Behind a window in a motor stand a 19 mm coupling turns at 3,000 rpm, with set screws in its rim. Fingers must be kept out, yet the operator should see whether it turns.

From the window's centre:
- The window is 34 mm wide and 43 mm high, in a flat front 57 mm square. The motor above this front and the mixing body below it stand no further forward.
- M3 threads are at 25 mm above and below.
- The coupling's rim is 19 mm behind the front.
- A valve block stands forward from 34.5 mm below the centre.

The guard is taken off with a key when the coupling is serviced. It meets resin splashes and wiping with solvent, and a push of 50 N by hand. 150 a year are needed.

Seeing the coupling rules out sheet metal, and solvent wiping rules out acrylic and polycarbonate, which craze. The guard is therefore a flat plate of clear PET, laser-cut, 2 mm thick. Acetone and other ketones turn clear PET cloudy too, so it must be wiped with isopropanol only.

It measures 46 x 61 mm. That laps the window by 6 mm at each side and 9 mm above and below, so no finger gets round it. Its lower edge ends 30.5 mm below the centre, clear of the valve block at 34.5 mm. The corners are rounded to 4 mm because hands work next to them.

Two 3.4 mm holes on the upright centre line take the M3 screws. The plate rests on the stand all round the window, so a push is carried by the rim and not by the screws. With the coupling 19 mm behind, it has ample room to bend.

The model, in build123d:

```python
"""Coupling guard."""

from functools import cache
from build123d import *

UP = (0, 0, 1)
RIGHT = (1, 0, 0)
BACK = (0, 1, 0)
CUT = Mode.SUBTRACT


def both(size, middle=0):
    return middle - size, middle + size


def grid(xs, ys):
    return [(x, y) for x in xs for y in ys]


CLEAR = {3: 3.4, 4: 4.5, 5: 5.5, 6: 6.6, 8: 9, 16: 17.5}
SHEET = 2
STAND_H = 57
GUARD_SCREWS = grid([0], both(25))


def at(x=0, y=0, z=0, up=UP, along=None):
    """A place whose z points along up, and whose x along along."""
    return Location(Plane((x, y, z), along or (BACK if abs(up[0]) == 1 else RIGHT), up))


def on(points, z=0, up=UP, origin=(0, 0)):
    return [at(origin[0] + x, origin[1] + y, z, up) for x, y in points]


def slab(width, height, zs, corner=0, places=((0, 0),), plane=Plane.XY, mode=Mode.ADD):
    with BuildSketch(plane.offset(zs[0])) as outline:
        with Locations(*places):
            RectangleRounded(width, height, corner) if corner else Rectangle(width, height)
    extrude(outline.sketch, amount=zs[1] - zs[0], dir=plane.z_dir, mode=mode)


def rod(diameter, zs, places=(Location(),), mode=Mode.ADD):
    with Locations(*[place * Pos(0, 0, sum(zs) / 2) for place in places]):
        Cylinder(diameter / 2, abs(zs[1] - zs[0]), mode=mode)


def drill(diameter, places, depth):
    rod(diameter, (-depth, 0), places, CUT)


@cache
def make_coupling_guard():  # clear
    with BuildPart() as guard:
        slab(46, STAND_H + 4, (0, SHEET), 4)
        drill(CLEAR[3], on(GUARD_SCREWS, SHEET), SHEET)
    return guard.part


result = make_coupling_guard()
```
